This plate is the right-hand frame of a tracked robot's hull. Coordinates: (mm behind the front axle, mm above ground).

1. Edge, inside a belly sheet bent to radius 3: (-60,228) (-60,71) (-11.4,36) (524.3,36) (553,57) (553,228).
2. M4 edge screws, 4 from the outer face: front and rear at heights 100, 205; bottom at 10, 105, 220, 340, 455; top at -30, 70, 190, 330, 440, 525.
3. Front axle (0,95): spigot 40, six M5 at radius 31 from 0°.
4. Rear axle (500,95): spigot 40, M5 at (±17,±45) and 4 mm dowels at (0,±45) from it into a gearbox behind. It slides -5 to +8 under an 80 x 109 flange, rainproof.
5. M10 roller pins: (125,47) (250,47) (375,47) (250,143). Tensioner, M4: (428,85) (428,105).
6. Cross members, M5: (-54,134) (-54,174) (305,162) (305,216) (495,162) (495,216); 4 mm dowels: (-54,154) (305,189) (495,189).
7. Arm gearbox, 195 N m: M5 (-28.6,144.8) (84.4,154.6) (111.1,81.1) (46.8,48.4); 4 mm dowels (28,154.8) (115.3,123.5).
8. Landing: 1,620 N, 41 outboard. Ten yearly.

Every axle and gearbox takes its position from this plate, so one milled piece of 7075 holds all the seats. It is 8 mm thick: an M4 thread in the middle of the edge then keeps 2 mm of metal on each side.

Ten pockets go down to a 2 mm floor, which keeps the hull closed. Full thickness stays round both axles, the rollers and the arm gearbox, where the landing load and the 195 N m enter.

The rear spigot gets an oblong seat, and its screws and dowels pass two slots 5.5 wide. A groove 2.5 wide and 1.4 deep rings them for a sealing cord, and the flange covers it at both ends of the slide.

The arm gearbox's first dowel has a round hole. The second has a slot 5 x 4.02 that points at the first, so the distance between them may stray. Outline corners of radius 6 clear the belly's bends. The plate is milled in two set-ups, and a jig guides the edge holes.

The part in CadQuery (millimetres):

```python
"""Right side plate. x runs to the rear from the front axle (the robot's y) and y up from the ground (the robot's z); the inner face lies on z = 0."""

from math import atan2, cos, degrees, radians, sin, tan
import cadquery as cq

FIT = 0.02
PITCH = {3: 0.5, 4: 0.7, 5: 0.8, 6: 1, 10: 1.5}
TAP_DRILL = {3: 2.5, 4: 3.3, 5: 4.2, 6: 5}
CLEAR = {3: 3.4, 4: 4.5, 5: 5.5, 6: 6.6, 10: 10.2}
DRILL_POINT, LEAD_IN = 140, 0.5
DOWEL = 4
DOWEL_SLOT = (5, DOWEL + FIT)  # length and width of the slot for a dowel that only clocks
CORD_GROOVE = (2.5, 1.4)
SHEET, BEND_R = 2, 3
AXLE_Z = 95
WHEELBASE = 500
PLATE = 8
HULL_FRONT, HULL_REAR, HULL_FLOOR, HULL_TOP = -62, 555, 34, 228
GLACIS, TAIL = (50, 36), (30, 22)  # run and rise of the belly's two slopes
BELLY_LINE = [(HULL_FRONT, HULL_TOP), (HULL_FRONT, HULL_FLOOR + GLACIS[1]), (HULL_FRONT + GLACIS[0], HULL_FLOOR),
              (HULL_REAR - TAIL[0], HULL_FLOOR), (HULL_REAR, HULL_FLOOR + TAIL[1]), (HULL_REAR, HULL_TOP)]
EDGE_DEPTH = 9
BELLY_SCREWS_Y, BELLY_SCREWS_Z = (10, 105, 220, 340, 455), (100, 205)
FENDER_SCREWS_Y = (-30, 70, 190, 330, 440, 525)
SKIN, POCKET_R = 2, 7  # floor and corner radius of lightening pockets
PLATE_POCKETS = [(-46, 40, 168, 214), (46, 133, 168, 214), (139, 236, 50, 129), (139, 236, 135, 214), (264, 361, 50, 144),
                 (264, 295, 150, 214), (315, 400, 150, 214), (367, 404, 62, 144), (406, 485, 150, 214), (505, 539, 150, 214)]
BULKHEAD_Y = (305, 495)
BULKHEAD_SCREWS_Z, BULKHEAD_DOWEL_Z = (162, 216), 189
MEMBER_T = 12
MEMBER_SCREWS_Z, MEMBER_DOWEL_Z = (134, 174), 154
PULLEY_R = 78
BIG_BEARING = (40, 62, 12)
STUB_SCREW_R = 31
SLIDE_TRAVEL = (-5, 8)  # each rear pulley slides with its drive, to suit a track from 10 short to 16 long
SLIDE_FLANGE = (80, 109)
SLIDE_SCREW_Y = 17
SLIDE_Z = 45
SLIDE_CORD = (60, 103, 6.5)
JACK_BLOCK_SCREW_Y = 10
TRACK_JACK = (50, 32)
ROLLER_D = 60
ROLLER_DROP = PULLEY_R - ROLLER_D / 2
ROLLERS = [(y, AXLE_Z - ROLLER_DROP) for y in (125, 250, 375)] + [(WHEELBASE / 2, AXLE_Z + ROLLER_DROP)]  # the last one carries the upper run
ARM_CASE = dict(screws=[(-19.5, 54), (93.5, 44), (107, -33), (38, -54)], dowels=[(38, 54), (118.5, 8)])
ARM_CASE_TILT = 10
SIDES = (1, -1)


def polar(r, angle, about=(0, 0)):
    return about[0] + r * cos(radians(angle)), about[1] + r * sin(radians(angle))


def circle_of(r, count, start=0, about=(0, 0)):
    return [polar(r, start + 360 * k / count, about) for k in range(count)]


def tapped_hole(m, depth):
    """The cutter of a tapped hole that runs down from the origin and ends in the drill's point."""
    r, bottom = TAP_DRILL[m] / 2, depth + 2.5 * PITCH[m]
    point = r / tan(radians(DRILL_POINT / 2))
    return (
        cq.Workplane("XZ")
        .polyline([(0, 0), (m / 2, 0), (m / 2, -depth), (r, -depth), (r, -bottom), (0, -bottom - point)])
        .close()
        .revolve(360, (0, 0, 0), (0, 1, 0))
    )


def rounded_block(width, height, r, depth):
    return cq.Workplane("XY").rect(width, height).extrude(depth).edges("|Z").fillet(r)


def inset(line, t):
    """A line of points moved t to its left."""
    ways = [(cq.Vector(b) - cq.Vector(a)).normalized() for a, b in zip(line, line[1:])]
    left = [cq.Vector(-w.y, w.x, 0) for w in ways]
    return [(cq.Vector(p) + (m + n) * (t / (1 + m.dot(n)))).toTuple()[:2]
            for p, m, n in zip(line, left[:1] + left, left + left[-1:])]


def on_arm_case(points):
    """The arm gear case's points on the side plate, as y, z."""
    c, s = cos(radians(ARM_CASE_TILT)), sin(radians(ARM_CASE_TILT))
    return [(x * c - y * s, AXLE_Z + x * s + y * c) for x, y in points]


AXLES = [(0, AXLE_Z), (WHEELBASE, AXLE_Z)]
STUB_SCREWS = circle_of(STUB_SCREW_R, 6, about=AXLES[0])
BELLY_SCREWS = ([((HULL_FRONT, z), (-1, 0)) for z in BELLY_SCREWS_Z] + [((y, HULL_FLOOR), (0, -1)) for y in BELLY_SCREWS_Y]
                + [((HULL_REAR, z), (1, 0)) for z in BELLY_SCREWS_Z])  # y, z on the belly's outside, and the way out
MEMBER_Y = HULL_FRONT + SHEET + MEMBER_T / 2
CROSS_SCREWS = [(y, z) for y in BULKHEAD_Y for z in BULKHEAD_SCREWS_Z] + [(MEMBER_Y, z) for z in MEMBER_SCREWS_Z]
CROSS_DOWELS = [(y, BULKHEAD_DOWEL_Z) for y in BULKHEAD_Y] + [(MEMBER_Y, MEMBER_DOWEL_Z)]
SLIDE_LENGTH = SLIDE_TRAVEL[1] - SLIDE_TRAVEL[0]
SLIDE_MIDDLE = (WHEELBASE + sum(SLIDE_TRAVEL) / 2, AXLE_Z)
TRACK_JACK_Y = WHEELBASE - SLIDE_FLANGE[0] / 2 - TRACK_JACK[1]
JACK_BLOCK_SCREWS = [(TRACK_JACK_Y, AXLE_Z + s * JACK_BLOCK_SCREW_Y) for s in SIDES]
EDGE_SCREWS = ([((p[0] - SHEET * w[0], p[1] - SHEET * w[1]), w) for p, w in BELLY_SCREWS]
               + [((y, HULL_TOP), (0, 1)) for y in FENDER_SCREWS_Y])

plate = (
    cq.Workplane("XY")
    .polyline(inset(BELLY_LINE, SHEET))
    .close()
    .extrude(PLATE)
    .edges("|Z")
    .filter(lambda e: e.Center().y < HULL_TOP - 1)
    .fillet(BEND_R + 3)
)

for y0, y1, z0, z1 in PLATE_POCKETS:
    pocket = rounded_block(y1 - y0, z1 - z0, POCKET_R, PLATE - SKIN)
    plate = plate.cut(pocket.translate(((y0 + y1) / 2, (z0 + z1) / 2, 0)))

# The front axle's bearing seat, and the rear one, in which a spigot slides
plate = (
    plate.faces(">Z")
    .workplane(origin=(0, 0, PLATE))
    .pushPoints(AXLES[:1])
    .cskHole(BIG_BEARING[0], BIG_BEARING[0] + 2 * LEAD_IN, 90)
    .pushPoints([SLIDE_MIDDLE])
    .slot2D(SLIDE_LENGTH + BIG_BEARING[0], BIG_BEARING[0])
    .cutThruAll()
)
plate = plate.edges(
    cq.selectors.BoxSelector(
        (SLIDE_MIDDLE[0] - SLIDE_CORD[0] / 2, AXLE_Z - SLIDE_Z, PLATE - 0.1),
        (SLIDE_MIDDLE[0] + SLIDE_CORD[0] / 2, AXLE_Z + SLIDE_Z, PLATE + 0.1),
        boundingbox=True,
    )
).chamfer(LEAD_IN)

for points, d in (
    (ROLLERS, CLEAR[10]),
    (STUB_SCREWS, 5),
    (JACK_BLOCK_SCREWS, 4),
    (on_arm_case(ARM_CASE["screws"]) + CROSS_SCREWS, CLEAR[5]),
    (on_arm_case(ARM_CASE["dowels"][:1]) + CROSS_DOWELS, DOWEL),
):
    plate = plate.pushPoints(points).hole(d)

# Slots for the slide's screws
plate = (
    plate.pushPoints([(SLIDE_MIDDLE[0], AXLE_Z + s * SLIDE_Z) for s in SIDES])
    .slot2D(SLIDE_LENGTH + 2 * SLIDE_SCREW_Y + CLEAR[5], CLEAR[5])
    .cutThruAll()
)

# The groove runs along the edge of the slide's cord line
width, height, corner = SLIDE_CORD
groove_w, groove_depth = CORD_GROOVE
groove = rounded_block(width + groove_w, height + groove_w, corner + groove_w / 2, groove_depth).cut(
    rounded_block(width - groove_w, height - groove_w, corner - groove_w / 2, groove_depth)
)
plate = plate.cut(groove.translate((*SLIDE_MIDDLE, PLATE - groove_depth)))

# The arm gear case's first dowel locates it. The second lies in a slot that points at the first, so their distance may stray.
first, second = on_arm_case(ARM_CASE["dowels"])
plate = (
    plate.pushPoints([second])
    .slot2D(*DOWEL_SLOT, degrees(atan2(second[1] - first[1], second[0] - first[0])))
    .cutThruAll()
)

edge_hole = tapped_hole(4, EDGE_DEPTH).val()
for p, way in EDGE_SCREWS:
    place = cq.Plane(origin=(*p, PLATE / 2), xDir=(0, 0, 1), normal=(*way, 0))
    plate = plate.cut(cq.Workplane(obj=edge_hole.moved(cq.Location(place))))

result = plate
```
